Three upright posts on a welding gantry carry its scanners, and each needs its top closed. The post is a steel tube 100 mm square with 4 mm walls and an outer corner radius of 8 mm. On the outer two posts a signal lamp of 0.2 kg stands in the middle. It has a 70 mm base and a hollow M12 stud 15 mm long, through which its lead comes up from inside the tube. On the middle post a steel plate 12 mm thick and 60 mm wide is welded upright, its faces 28 and 40 mm from the centre. One part should serve all three. The frame is welded and then painted. Dust and spatter settle on top. Allow for 45 a year.

A cap of S235 welds to the tube without trouble. It is laser-cut to the tube's own outline, 100 mm square with 8 mm corners, so the weld runs round a flush edge and grinds smooth.

At 12 mm it is thicker than a lid needs to be, for two reasons. The lamp's M12 stud gets nearly seven turns of thread without a nut, which nobody could reach inside the closed tube. And the upright plate on the middle post stands inside the tube's walls, so the cap alone carries it; equal thickness suits that weld.

The only hole is the M12 thread in the centre, drilled and tapped before welding. The 15 mm stud comes out 3 mm below, clear for its lead. The middle post's cap has the same thread and no lamp, which is the price of a single part. Left open, it is a 12 mm hole in a top that should be closed, and dust and spatter fall through it into the tube, where the scanners' leads run. So an M12 x 12 set screw with thread locker shuts it there; it lies flush in the cap.

CAD program (CadQuery, mm):

```python
"""Post cap."""

import cadquery as cq

POST = 100
POST_WALL = 4
CAP_T = 12

result = (
    cq.Workplane("XY")
    .rect(POST, POST)
    .extrude(CAP_T)
    .edges("|Z")
    .fillet(2 * POST_WALL)
    .faces(">Z")
    .workplane()
    .hole(12)  # M12 thread for the lamp's stud; on the middle post an M12 x 12 set screw shuts it
)
```
